- Covers a cooling-air opening in the nose of a spraying drone, with circuit boards behind it.
- The opening is an upright slot with round ends, 60 × 17 mm overall, through a flat 2.5 mm plastic wall.
- Datum: the slot's middle on the wall's front face. The flat round it is 24 mm wide and about 70 mm high, with its corners cut off.
- Let through at least 160 mm² of air; stop straw and insects thicker than 2.5 mm.
- It is fitted from the front and stays on for good; it carries no load but the airstream and a hose's jet.
- Full sun, rain, pesticide.
- 10,000 a year.

Sun and chemicals decide the material: ASA keeps its colour and toughness outdoors. At this number a small injection mould forms the bars, rim and locating edge in one shot.

The face is 64 × 21 mm and 1.6 mm thick, so it overlaps the slot by 2 mm all round. That hides the cut edge and gives the glue a seat. Behind it a collar 59.8 × 16.8 mm enters the slot with 0.1 mm a side and centres the grille without a jig. The collar is 2.5 mm deep, the same as the wall, so nothing stands out behind.

Nine slits, each 11 × 2 mm, lie across the short way. Together they open about 190 mm². The bars between them are 3.5 mm wide and only 11 mm long, stiff enough for a cleaning jet. Longer slits down the height would open more area, but their thin bars could be pushed apart.

The model, in FreeCAD:

```python
"""Intake grille."""

import FreeCAD as App
import Part
from FreeCAD import Vector

NOSE_WALL = 2.5
SLOT_SIZE = (60, 17)
GRILLE_RIM, GRILLE_T, GRILLE_SLITS = 2, 1.6, (9, 5.5, 2)  # slits: count, pitch, width


def slot(length, width, height, rotation=0):
    """Round-ended slot along x, centred on the origin, standing on z = 0."""
    r = width / 2
    x = length / 2 - r
    wire = Part.Wire([
        Part.LineSegment(Vector(-x, -r, 0), Vector(x, -r, 0)).toShape(),
        Part.Arc(Vector(x, -r, 0), Vector(x + r, 0, 0), Vector(x, r, 0)).toShape(),
        Part.LineSegment(Vector(x, r, 0), Vector(-x, r, 0)).toShape(),
        Part.Arc(Vector(-x, r, 0), Vector(-x - r, 0, 0), Vector(-x, -r, 0)).toShape(),
    ])
    solid = Part.Face(wire).extrude(Vector(0, 0, height))
    return solid.rotated(Vector(0, 0, 0), Vector(0, 0, 1), rotation)


(long, wide), (count, pitch, slit) = SLOT_SIZE, GRILLE_SLITS

grille = slot(long + 2 * GRILLE_RIM, wide + 2 * GRILLE_RIM, GRILLE_T, rotation=90)
for i in range(count):
    y = (i - (count - 1) / 2) * pitch
    grille = grille.cut(slot(wide - 6, slit, GRILLE_T).translated(Vector(0, y, 0)))

collar = slot(long - 0.2, wide - 0.2, NOSE_WALL, rotation=90)
collar = collar.cut(slot(long - 2.6, wide - 2.6, NOSE_WALL, rotation=90))
grille = grille.fuse(collar.translated(Vector(0, 0, -NOSE_WALL))).removeSplitter()

result = grille
Part.show(result)
```
